We need the sleeve between a servo motor's shaft and its magnets. It must carry their flux and pass on 8 N·m of peak torque at up to 5,000 rpm.

The solid steel shaft has a ground seat of 24.03 mm. Three brittle sintered magnet rings sit end to end on the sleeve, each 34 mm inside, 41.2 mm outside and 23.8 mm long. There are ten poles, and the field in the air gap, at about 42 mm diameter, peaks near 1 T. Each ring must be centred within 0.05 mm. The magnets hardly grow with heat, and the rotor sees −20 to 120 °C, so nothing rigid may press outwards on them. Plain rings, 36 mm outside, close both ends. We need 20,000 a year.

The sleeve has to be magnetic and round, so it is C45, turned from tube, with only the two gripping lands of its bore ground.

Those lands are 14.7 mm long, at the ends, and 0.03 mm tight on the shaft. That gives about 64 MPa of pressure and, at a friction of 0.12, nearly 200 N·m of hold against the 8 N·m needed. Between them the bore is relieved to 27 mm. The thinnest wall is then 2.85 mm; half a pole's flux, about 4.2 T·mm, puts it near 1.5 T.

Outside, narrow lands of 33.9 mm centre each ring within 0.05 mm a side. By 120 °C the steel has used about half of the 0.1 mm of diametral play. Between the lands the surface drops to 33.5 mm for a 0.25 mm line of soft silicone. Eight grooves under each ring split it into narrow ribs, because silicone hardly compresses and needs somewhere to bulge. At peak torque the ribs see 0.12 MPa.

The model, in CadQuery:

```python
"""Rotor yoke."""

import cadquery as cq

LEAD_IN = 0.5
FRONT_BEARING = (20, 27, 42, 12)  # bore, inner ring, outside, width; it passes through the stator and guides the rotor in
YOKE_BORE = 24
SHEET_T, VARNISH = 0.35, 0.007  # self-bonding varnish, both sides together
SHEETS = 200  # the stacks are made to length, within half a sheet
SHEET_PITCH = SHEET_T + VARNISH
STACK = SHEETS * SHEET_PITCH
STATOR_BORE = FRONT_BEARING[2] + 0.2
AIR_GAP = 0.5
MAGNET_OD = STATOR_BORE - 2 * AIR_GAP
MAGNET_ID = 34
MAGNETS = 3
MAGNET_L = STACK / MAGNETS
YOKE_RELIEF = (27, 42)  # the yoke grips the shaft at both ends only: diameter, length
MAGNET_PLAY = 0.1  # on the lands that centre each ring; the yoke takes up half of it at 120 C
GLUE_LINE = 0.25  # of silicone, on narrow ribs, so that it can follow the steel as that warms and cools
GLUE_GROOVES, GLUE_PITCH, GLUE_GROOVE = 8, 2.8, (1.1, 0.4)  # under each ring; width, depth below the ribs


def ring(outer, inner, height):
    return cq.Workplane("XY").circle(outer / 2).circle(inner / 2).extrude(height)


def sleeve(outer, inner, length, edge):
    """A sleeve with all four edges broken."""
    return ring(outer, inner, length).faces("<Z or >Z").edges().chamfer(edge)


YOKE_D, RIB_D = MAGNET_ID - MAGNET_PLAY, MAGNET_ID - 2 * GLUE_LINE
GLUE_L = (GLUE_GROOVES - 1) * GLUE_PITCH + GLUE_GROOVE[0]
GLUE_BEDS = [k * MAGNET_L + (MAGNET_L - GLUE_L) / 2 for k in range(MAGNETS)]  # where the ribbed stretch under each ring begins

yoke = sleeve(YOKE_D, YOKE_BORE, STACK, LEAD_IN)
relief = (
    cq.Workplane("XY", origin=(0, 0, (STACK - YOKE_RELIEF[1]) / 2))
    .circle(YOKE_RELIEF[0] / 2)
    .extrude(YOKE_RELIEF[1])
)
yoke = yoke.cut(relief)

bed, groove = ring(MAGNET_OD, RIB_D, GLUE_L), ring(MAGNET_OD, RIB_D - 2 * GLUE_GROOVE[1], GLUE_GROOVE[0])
for z in GLUE_BEDS:
    yoke = yoke.cut(bed.translate((0, 0, z)))
    for k in range(GLUE_GROOVES):
        yoke = yoke.cut(groove.translate((0, 0, z + k * GLUE_PITCH)))

result = yoke
```
